Near the top of a drone's hollow pylon, a 4 mm aluminium frame carries an electric motor on its front edge and needs bracing sideways against the thin ASA shells. One brace goes on each face of the frame, level, with its middle 31 below the motor's axis. The motor's mounting cheeks reach down to 10 below that axis. From the frame's middle plane, the shell's inner face is about 7 away at 40 behind the motor's mounting face and about 14 away at 124 behind it. The motor with its propeller weighs 0.53 kg, so a 4 g side load is about 20 N. The pylon can get damp inside. Two pylons an aircraft and 20 aircraft a year make 80.

A side load of 20 N needs only a small flat strut between frame and shell. It is routed from 3 mm ASA sheet, the shell's own plastic, so one adhesive suits that joint and both sides of it swell and shrink alike. It must not be laser-cut: ASA melts at the edge and gives off toxic fumes, hydrogen cyanide among them.

The rib is 84 long. Its straight edge lies on the frame, and its curved edge follows the shell with 0.15 left for adhesive. That makes it about 5 wide in front and 11.5 behind.

The shell narrows with height, so the outline is taken from whichever face of the sheet has less room. The rib then fits either way up, and turning it over makes it right for the frame's other face. One cut shape serves all four places in an aircraft.

The part in FreeCAD (millimetres):

```python
"""Head pylon rib. Braces the frame on the shells, close under the motor's cheeks.

x runs out from the frame's middle plane, and y aft, with the motor's mounting face at y = 636. The solid's z = 0 is the middle of the sheet;
the heights in PYLON and HEAD_RIB_Z are the aircraft's, with the motor's axis at 503.
"""

import math
import FreeCAD as App
import Part
from FreeCAD import Vector

BOND = 0.15  # bond line on the free side of a formed skin; methacrylate fills it, up to 1 where the sheet has thinned
RIB = 3
PYLON_WALL = 1.35
PLATE = 4
PYLON = [(165, 520, 896, 29), (183, 544, 876, 25), (200, 568, 864, 22), (225, 596, 858, 20), (250, 625, 856, 19), (280, 647, 858, 19), (320, 657, 867, 19),
         (370, 660, 889, 19), (410, 661, 923, 19), (440, 662, 975, 18), (470, 663, 1050, 16), (500, 664, 1085, 13)]
HEAD_RIB_Z = 472
PYLON_GAP = PYLON_WALL + BOND


def curve(rows, s):
    """The sizes of a table at s, on smooth curves that never overshoot its rows."""
    rates = [[(v - u) / (b[0] - a[0]) for u, v in zip(a[1:], b[1:])] for a, b in zip(rows, rows[1:])]
    slopes = [rates[0], *([2 * p * q / (p + q) if p * q > 0 else 0 for p, q in zip(a, b)] for a, b in zip(rates, rates[1:])), rates[-1]]
    k = max(min(sum(r[0] <= s for r in rows), len(rows) - 1) - 1, 0)
    h = rows[k + 1][0] - rows[k][0]
    t = (s - rows[k][0]) / h
    return [(1 + 2 * t) * (1 - t) ** 2 * a + t * (1 - t) ** 2 * h * p + t * t * (3 - 2 * t) * b + t * t * (t - 1) * h * q
            for a, b, p, q in zip(rows[k][1:], rows[k + 1][1:], slopes[k], slopes[k + 1])]


def straight(rows, s):
    """The sizes of a table at s, on straight lines between its rows."""
    k = max(min(sum(r[0] <= s for r in rows), len(rows) - 1) - 1, 0)
    t = (s - rows[k][0]) / (rows[k + 1][0] - rows[k][0])
    return [a + t * (b - a) for a, b in zip(rows[k][1:], rows[k + 1][1:])]


def steps(a, b, n):
    return [a + (b - a) * i / n for i in range(n + 1)]


def inset(line, s, t, wall):
    """The point t of a skin's section at s, moved in by wall, square to the skin."""
    u, v = line(s, t)
    du, dv = (b - a for a, b in zip(line(s, t - 0.001), line(s, t + 0.001)))
    nu, nv = -dv / math.hypot(du, dv), du / math.hypot(du, dv)
    lean = sum((b - a) * n for a, b, n in zip(line(s - 0.5, t), line(s + 0.5, t), (nu, nv)))
    return u + nu * wall * math.hypot(1, lean), v + nv * wall * math.hypot(1, lean)


def spline(points):
    line = Part.BSplineCurve()
    line.interpolate(Points=points, Parameters=[float(i) for i in range(len(points))])
    return line.toShape()


def shut(points, *corners):
    """A smooth line through points, closed by straight ones over corners."""
    back = [points[-1], *corners, points[0]]
    return Part.Wire([spline(points), *(Part.makeLine(a, b) for a, b in zip(back, back[1:]))])


def strut_line(z, t):
    front, back, half = curve(PYLON, z)
    c = math.cos(t)
    return half * math.sin(t) * (1 + 0.3 * c ** 2 + 0.25 * c ** 3), (front + back) / 2 - (back - front) / 2 * c


def pylon_rib(z, front, back):
    """Half a rib between frame and shell: x is across the pylon."""
    faces = [[inset(strut_line, z + k * RIB / 2, t, PYLON_GAP)[::-1] for t in steps(0.3, math.pi - 0.3, 80)] for k in (1, -1)]
    points = [Vector(min(straight(face, y)[0] for face in faces), y, 0) for y in steps(front, back, 12)]
    return Part.Face(shut(points, Vector(PLATE / 2, back, 0), Vector(PLATE / 2, front, 0)))


sketch = pylon_rib(HEAD_RIB_Z, 676, 760)
thickness = RIB

upper = sketch.extrude(Vector(0, 0, thickness / 2))
lower = sketch.extrude(Vector(0, 0, -thickness / 2))

result = upper.fuse(lower).removeSplitter()
Part.show(result)
```
